At the front of a small field machine, a pair of these parts carries both the front axle bar and the engine bed below the frame rails. Measure from the bar's axis, forward and up. The rail's underside is 108 mm up and ends 35 mm ahead. The bar is 25 mm thick. The engine bed, a 5 mm plate, has its top 60 mm up and runs from 85 to 265 mm ahead, between the two parts. Each side takes 0.3 kN upward from its front wheel, whose axle is 295 mm ahead of the bar, and half of a 16 kg engine with its pump. Yearly need: 600.

Rail, bar and engine bed all meet one upright plane on each side, so a single flat plate can join them. I cut it by laser from 6 mm S235 and weld it to the rail along 100 mm.

From there it drops to a rounded lobe round the bar. The hole is 25.6 mm, loose enough to pass a long bar through both sides after welding; it only clears the bar, and a boss welded on outside, bored closer at 25.25 mm, locates it and gives it length.

Forward of the lobe the plate becomes an arm 32 mm deep, which reaches 10 mm past the engine bed. Even if its 80 N acted at the bed's front edge, 120 mm out, the stress would be 80 x 120 / 1,024 = 9 MPa, which leaves plenty for vibration. Below the bed the arm ends 20 mm under the bed's top, to keep ground clearance.

CAD program (CadQuery, mm):

```python
"""Cheek."""

import cadquery as cq

FRONT_BAR = (575, 150)
RAIL_Z = 258
RAIL_Y = (-540, 610)
THICK = 6


def make_cheek():
    # (x, y, corner radius)
    corners = [
        (510, RAIL_Z, 0),
        (548, 122, 30),
        (602, 122, 30),
        (660, 190, 30),
        (850, 190, 8),
        (850, 222, 8),
        (720, 222, 20),
        (705, RAIL_Z - 2, 8),
        (RAIL_Y[1], RAIL_Z, 0),
    ]
    # the front bar's centre becomes the origin
    corners = [(x - FRONT_BAR[0], y - FRONT_BAR[1], r) for x, y, r in corners]

    cheek = cq.Workplane("XY").polyline([(x, y) for x, y, _ in corners]).close().extrude(THICK)
    for x, y, r in corners:
        if r:
            cheek = cheek.edges(cq.selectors.NearestToPointSelector((x, y, THICK / 2))).fillet(r)

    return cheek.faces(">Z").workplane(origin=(0, 0, 0)).hole(25.6)


result = make_cheek()
```
